Two a year, please: the pivot pin of the rover's bogie. From outboard to inboard it passes a 32 mm thick arm, a 36.2 mm gap and a 12 mm cheek, all bored 12 mm. Arm and cheek are held together across the gap by screws of their own, and the pin must not squeeze them. In the gap swings a 34 mm wide block with a ball bearing flush in each face, 12 mm bore and 8 mm wide, and a 1 mm shim on each side.

The pin is pushed in by hand from outboard and secured inboard by an M8 lock nut on a 4 mm washer. The pivot carries 540 N, and a skidding landing adds a tilt of 61 N m and a twist of 34 N m about the upright, so the outer bearing presses with about 2.9 kN. It stays out in rain and soil.

The nut must lock without pinching the bearings. So the plain part is 80.4 mm long, 0.2 mm more than arm, gap and cheek together, and the washer seats on the pin's own shoulder. The M8 end is 16 mm long, enough for washer and lock nut.

At 11.97 mm the pin slides through bores and inner rings by hand. The outer bearing's 2.9 kN acts 5 mm from the arm's face: 15 N m, or about 90 MPa, which 303 stainless bears without trouble. It also needs no plating, which would upset the fit.

I turn it from 17 mm hexagon bar. The head is simply 5 mm of the bar left as it is, and gives a spanner its hold while the nut is tightened. A chamfer leads the pin through the shims.

The part in OpenSCAD (millimetres):

```openscad
// Bogie pin.

$fn = 96;
eps = 0.01;

PITCH = 1.25;  // ISO metric coarse, M8
LEAD_IN = 0.5;
HEX_AF = 17;
SOCKET_W = 32;
TAIL_W = 36.2;
CHEEK_T = 12;
BOGIE_PIN_D = 11.97;
BOGIE_PIN_HEAD = 5;
BOGIE_PIN_THREAD = 16;
BOGIE_GRIP = SOCKET_W + TAIL_W + CHEEK_T + 0.2;  // the nut seats on the pin's shoulder, clear of the cheek

// A body of revolution about z from [diameter, z] points.
module turned(outline) {
    rotate_extrude()
        polygon([for (p = outline) [p[0] / 2, p[1]]]);
}

// A hexagonal prism with two flats square to y.
module hexagon(af, h) {
    cylinder(h = h, d = af / cos(30), $fn = 6);
}

// The [diameter, z] points of a threaded end, from its shoulder down to the axis, with relief and chamfer.
function thread_end(d, pitch, shoulder, length) =
    let (root = round(10 * (d - 1.5 * pitch)) / 10, relief = 2 * pitch)
    [
        [root, shoulder],
        [root, shoulder - relief],
        [d, shoulder - relief],
        [d, shoulder - length + (d - root) / 2],
        [root, shoulder - length],
        [0, shoulder - length]
    ];

shoulder = -BOGIE_GRIP;

union() {
    // the shank runs eps into the head
    turned(concat(
        [
            [0, eps],
            [BOGIE_PIN_D, eps],
            [BOGIE_PIN_D, shoulder + LEAD_IN],
            [BOGIE_PIN_D - 1, shoulder]
        ],
        thread_end(8, PITCH, shoulder, BOGIE_PIN_THREAD)
    ));
    hexagon(HEX_AF, BOGIE_PIN_HEAD);
}
```
